- The cross-grip on the end of a pipe cutter's feed screw: fingers turn it to tighten, then a hand pulls on it to swing the tool.
- Screw end: steel, 13 mm diameter, knurled for 12 mm, with a 1 mm chamfer at its tip. A 4 mm cross hole lies 6 mm from the tip, on the grip's centre line and along the grip.
- Nothing may work loose, and the screw's tip should not be exposed.
- Loads: 10 N m about the screw; 190 N across it.
- Cold, wet, oily hands and gloves; dropped in vans.
- Yearly need: 5,000.

I mould the grip straight onto the finished screw, in black PA6 with 30 % glass. The plastic fills the knurl and runs through the cross hole, so there is no joint to loosen. At 10 N m the knurl sees 10,000 / (2 pi x 6.5^2 x 12), about 3 MPa of shear.

The bar is 88 mm long, enough for fingers on both sides of the screw. It swells from 14 mm at the ends to just over 19 mm in the middle, which fills the palm and leaves about 3 mm of plastic on each side of the screw at the cross hole and nearly 4 mm over the middle of its tip. The grip is round, so the plastic is thinner at the tip's chamfered edge: 1.5 mm.

Solid ends would sink and cool slowly, so each is cored 10.5 mm wide to 9 mm from the centre, with 0.6 degrees of draft. That leaves a 2.5 mm web beside the screw. Side cores form the two holes, while the screw lies in the mould's parting.

CAD program (FreeCAD, mm):

```python
"""Handle."""

import math

import FreeCAD as App
import Part
from FreeCAD import Vector

BREAK = 0.5
SHANK_D, LEAD = 13, 1
HANDLE_L = 88
HANDLE_D = 20
HANDLE_END_D = 14
HANDLE_CROWN = 120
HANDLE_FLOOR, HANDLE_CORE_D, CORE_FLOOR, CORE_DRAFT = 6, 10.5, 9, 0.6
KEY_D = 4


def circles(shape):
    return [e for e in shape.Edges if isinstance(e.Curve, Part.Circle)]


def make_feed_screw():
    """The end of the screw that lies in the handle, with the key's hole across it."""
    key = Part.makeCylinder(KEY_D / 2, 2 * SHANK_D, Vector(0, 0, -SHANK_D))
    shank = Part.makeCylinder(
        SHANK_D / 2,
        HANDLE_FLOOR + HANDLE_D,
        Vector(HANDLE_FLOOR, 0, 0),
        Vector(-1, 0, 0),
    )
    tip = [e for e in circles(shank) if abs(e.Curve.Center.x - HANDLE_FLOOR) < 1e-4]
    return shank.makeChamfer(LEAD, tip).cut(key)


def handle_barrel():
    slope = math.atan2(HANDLE_D - HANDLE_END_D, HANDLE_L)
    tangent = HANDLE_CROWN * math.tan(slope)
    crown_x = HANDLE_D / 2 - tangent * math.sin(slope)
    crown_z = tangent * math.cos(slope)
    crown_top = HANDLE_D / 2 - HANDLE_CROWN * (1 / math.cos(slope) - 1)

    bottom = Vector(0, 0, -HANDLE_L / 2)
    bottom_rim = Vector(HANDLE_END_D / 2, 0, -HANDLE_L / 2)
    crown_start = Vector(crown_x, 0, -crown_z)
    crown_end = Vector(crown_x, 0, crown_z)
    top_rim = Vector(HANDLE_END_D / 2, 0, HANDLE_L / 2)
    top = Vector(0, 0, HANDLE_L / 2)
    profile = Part.Wire([
        Part.LineSegment(bottom, bottom_rim).toShape(),
        Part.LineSegment(bottom_rim, crown_start).toShape(),
        Part.Arc(crown_start, Vector(crown_top, 0, 0), crown_end).toShape(),
        Part.LineSegment(crown_end, top_rim).toShape(),
        Part.LineSegment(top_rim, top).toShape(),
        Part.LineSegment(top, bottom).toShape(),
    ])
    barrel = Part.Face(profile).revolve(Vector(0, 0, 0), Vector(0, 0, 1), 360)
    rims = [
        e for e in circles(barrel)
        if abs(abs(e.Curve.Center.z) - HANDLE_L / 2) < 1e-4
    ]
    return barrel.makeFillet(1, rims)


def handle_core():
    """What is cored from one end, to even the wall."""
    length = HANDLE_L / 2 - CORE_FLOOR
    core = Part.makeCone(
        HANDLE_CORE_D / 2,
        HANDLE_CORE_D / 2 - length * math.tan(math.radians(CORE_DRAFT)),
        length,
        Vector(0, 0, -HANDLE_L / 2),
    )
    floor = [e for e in circles(core) if abs(e.Curve.Center.z + CORE_FLOOR) < 1e-4]
    return core.makeFillet(BREAK, floor)


result = (
    handle_barrel()
    .cut(make_feed_screw())
    .cut(handle_core())
    .cut(handle_core().mirror(Vector(0, 0, 0), Vector(0, 0, 1)))
)
Part.show(result)
```
